The standing axis of a robotic total station: it carries the turning upper part and lets wires and a plumb beam through. Depths run down from the underside of the frame's deck.

- **Deck:** pilot bore 20 mm, 6 mm high; four countersunk M4 screws on a 34 mm circle.
- **Bearings:** two of 20 x 32 x 7 mm, at depths 7 to 14 and 31 to 38, with a spacer between their inner rings. Both go on from below.
- **Nut:** M18 x 1, at 38 to 43; it clamps the inner rings.
- **Slip ring:** bore 16 mm with a flat 7.3 mm from the axis, at 44 to 50.
- **Plumb laser:** a 10 mm tube enters from above to depth 12, rocks in the mouth on a 13.4 mm round shoulder, and is set by three M2 screws on a 16 mm circle. A 1.8 mm loom passes it in a slot along the tube's side, 3 mm wide, with its floor 3.8 mm from the axis.
- **Load:** 50 N sideways, 285 mm above the deck.
- **Run-out** must suit bearings true to 2.5 µm.
- 1,500 a year.

Everything here lies on one axis, so this is a turned piece with two ground journals. Stainless 303 machines well and needs no plating, which would spoil the fits.

The 12 mm bore passes tube and loom. It leaves a 4 mm wall at the bearings. The worst moment is 50 x 295 = 14,800 N mm, or 22 MPa at the upper bearing.

Both journals are 20.01 mm, a light press fit. Between them the shaft drops to 19.6 mm, so the upper bearing is pressed only over the two short seats. The lower journal starts 0.3 mm inside its bearing, so the nut bears on the ring and not on the shaft.

A 23.5 mm shoulder backs the upper inner ring without touching the outer one. Above it a flange, 44 mm across and 6 mm thick, gives the M4 threads their length. A 4 mm high pilot centres the frame, and a 0.8 mm chamfer in its mouth is the seat on which the plumb tube rocks.

The part in CadQuery (millimetres):

```python
"""Spindle, upright along z. The underside of the deck lies at z = 104, so a depth d in the brief is z = 104 - d."""

import math
import cadquery as cq

PITCH = {1.6: 0.35, 2: 0.4, 2.5: 0.45, 3: 0.5, 4: 0.7, 5: 0.8}  # metric coarse
BEARING_BORE = 20
BEARING_W = 7
JOURNAL = BEARING_BORE + 0.01
SLIP_BORE = 16
SLIP_FLAT = 7.3
SLIP_H = 6
FOOT_CEILING = 60
BUSH_BOTTOM = 66
BUSH_TOP = 97
SPINDLE_PILOT, SPINDLE_BORE, SPINDLE_FLANGE = 20, 12, 44
SPINDLE_TOP, SPINDLE_MOUTH = 108, 0.8
DECK_UNDER = 104

UPPER_BEARING_Z = BUSH_TOP - BEARING_W
SLIP_Z = FOOT_CEILING - SLIP_H
LOWER_JOURNAL, JOURNAL_RELIEF = (BUSH_BOTTOM + 0.3, BUSH_BOTTOM + BEARING_W), 19.6

bore_r = SPINDLE_BORE / 2
slip_r = (SLIP_BORE - 0.05) / 2
journal_r = JOURNAL / 2
relief_r = JOURNAL_RELIEF / 2
flange_r = SPINDLE_FLANGE / 2
pilot_r = (SPINDLE_PILOT - 0.03) / 2

# half section, with its chamfers
profile = [
    (bore_r, SLIP_Z + 0.4),
    (bore_r + 0.4, SLIP_Z),
    (slip_r - 0.4, SLIP_Z),
    (slip_r, SLIP_Z + 0.4),
    (slip_r, FOOT_CEILING + 0.5),
    (9 - 0.5, FOOT_CEILING + 0.5),
    (9, FOOT_CEILING + 1),
    (9, BUSH_BOTTOM - 1.6),
    (8.25, BUSH_BOTTOM - 1.6),
    (8.25, LOWER_JOURNAL[0]),
    (journal_r - 0.3, LOWER_JOURNAL[0]),
    (journal_r, LOWER_JOURNAL[0] + 0.3),
    (journal_r, LOWER_JOURNAL[1]),
    (relief_r, LOWER_JOURNAL[1]),
    (relief_r, UPPER_BEARING_Z),
    (journal_r, UPPER_BEARING_Z),
    (journal_r, BUSH_TOP),
    (11.75, BUSH_TOP),
    (11.75, BUSH_TOP + 1),
    (flange_r, BUSH_TOP + 1),
    (flange_r, DECK_UNDER - 0.4),
    (flange_r - 0.4, DECK_UNDER),
    (pilot_r, DECK_UNDER),
    (pilot_r, SPINDLE_TOP - 0.4),
    (pilot_r - 0.4, SPINDLE_TOP),
    (bore_r + SPINDLE_MOUTH, SPINDLE_TOP),
    (bore_r, SPINDLE_TOP - SPINDLE_MOUTH),
]
spindle = cq.Workplane("XZ").polyline(profile).close().revolve(360, (0, 0, 0), (0, 1, 0))

# flat for the slip-on foot
flat = (
    cq.Workplane("XY", origin=(0, 0, SLIP_Z))
    .center(0, (SLIP_FLAT + 9) / 2)
    .rect(18, 9 - SLIP_FLAT)
    .extrude(SLIP_H + 0.1)
)
spindle = spindle.cut(flat)

# M4 holes through the flange
flange_holes = (
    cq.Workplane("XY", origin=(0, 0, DECK_UNDER))
    .polarArray(17, 45, 360, 4)
    .circle(4 / 2)
    .extrude(-7.5)
)
spindle = spindle.cut(flange_holes)

# M2 plummet holes: thread, core hole and the drill's point
thread_depth = 4.5
core = 2 / 2 - PITCH[2] / 2
core_depth = thread_depth + 2 * PITCH[2]
plummet_hole = (
    cq.Workplane("XZ")
    .polyline([
        (0, 0),
        (2 / 2, 0),
        (2 / 2, -thread_depth),
        (core, -thread_depth),
        (core, -core_depth),
        (0, -core_depth - core * math.tan(math.radians(31))),
    ])
    .close()
    .revolve(360, (0, 0, 0), (0, 1, 0))
    .val()
)
plummet_holes = (
    cq.Workplane("XY", origin=(0, 0, SPINDLE_TOP))
    .polarArray(8, 0, 360, 3)
    .eachpoint(lambda loc: plummet_hole.moved(loc), True)
)
spindle = spindle.cut(plummet_holes)

result = spindle
```
